A drone's rotor boom is aluminium tube, 82.55 mm outside with a 1.2 mm wall. Near its front clamp, a 32 mm hole for a connector weakens it at the top. I want the tube reinforced there from within.

Measure forward from the clamp's middle. The clamp is 32 mm long, and the hole's centre is at 47 mm. The rotor pushes up with 430 N at 999 mm, and vibrates in every hover. The clamp itself passes up to 1,400 N into the tube. Through the hole comes a round plug, 31.8 mm across, whose leads run on inside the boom in both directions, so the middle must stay open. The reinforcement goes in from the tube's front end. There are two booms per craft, and 40 craft a year.

At the hole the bending moment is 430 N × 952 mm = 409 N m. The bare tube, less the hole, would see about 97 MPa before any peak at the hole's edge, which is high for aluminium that vibrates.

A sleeve bonded inside nearly doubles the wall and brings this to about 52 MPa. It is 6061-T6, so it stretches and expands about as the aluminium boom does.

The sleeve is turned from tube to 80.0 mm outside. The boom's bore is 80.15 mm, so an even film of adhesive remains. With a 77.7 mm bore the wall is 1.15 mm, and the leads keep their room.

Its 130 mm run from 25 mm behind the clamp's middle to 42 mm past the hole, so one sleeve backs both clamp and hole. The 32 mm hole is drilled to match. Both outer rims have 0.5 mm chamfers, to start the sleeve without scraping off the adhesive.

The model, in build123d:

```python
"""Front doubler. A sleeve along z; its hole points to +x, which is up on the craft.
z runs forward from the sleeve's rear end, 25 mm behind the clamp's middle.
The boom's x figures below run forward from a point 70 mm behind the clamp's middle."""

from build123d import *

LEAD_IN = 0.5
BOOM_D = 82.55
ROTOR_X = (1069, -1176)
POD_NECK = 171
POD_SCREW = 30
ESC_X = -560
ESC_SCREWS = 90
AIR_OUTLETS = ((-310, -350, -390, -430), 22)
SADDLE_X = (70, -373)
BOOM_WAY_X = 117
WAY = 32
DOUBLER_D, DOUBLER_BORE, DOUBLERS = 80, 77.7, {"Front": (45, 175), "Rear": (-398, -348)}  # bonded in the boom under the saddles and round the connector
X = Vector(1, 0, 0)
Z = Vector(0, 0, 1)
UP = (Align.CENTER, Align.CENTER, Align.MIN)


def spot(at, z_dir=Z, x_dir=None):
    return Plane(origin=at, x_dir=x_dir, z_dir=z_dir).location


def point_in(frame, *p):
    return (frame * Pos(*p)).position


PODS = [Pos(ROTOR_X[0], 0, 0), Pos(ROTOR_X[1], 0, 0) * Rot(0, 0, 180)]  # along a boom's axis


def boom_holes():
    """x, the side (1 above, -1 below) and the diameter."""
    pods = [(point_in(pod, -POD_NECK - POD_SCREW, 0, 0).X, side, 5.5) for pod in PODS for side in (1, -1)]
    controllers = [(point_in(pod, ESC_X + way * ESC_SCREWS / 2, 0, 0).X, -1, 4.5) for pod in PODS for way in (1, -1)]
    outlets = [(point_in(pod, x, 0, 0).X, -1, AIR_OUTLETS[1]) for pod in PODS for x in AIR_OUTLETS[0]]
    return [*pods, *controllers, *outlets, (SADDLE_X[1], 1, 6.2), (BOOM_WAY_X, 1, WAY)]


def doubler_hole(which):
    """How far the boom's hole lies from the doubler's rear end, and its diameter."""
    rear, front = DOUBLERS[which]
    return next((x - rear, d) for x, _, d in boom_holes() if rear < x < front)


which = "Front"

(rear, front), (z, d) = DOUBLERS[which], doubler_hole(which)
with BuildPart() as sleeve:
    Cylinder(DOUBLER_D / 2, front - rear, align=UP)
    chamfer(sleeve.edges().filter_by(GeomType.CIRCLE), LEAD_IN)
    Hole(DOUBLER_BORE / 2)
    with Locations(spot((0, 0, z), X)):
        Cylinder(d / 2, BOOM_D, align=UP, mode=Mode.SUBTRACT)

result = sleeve.part
```
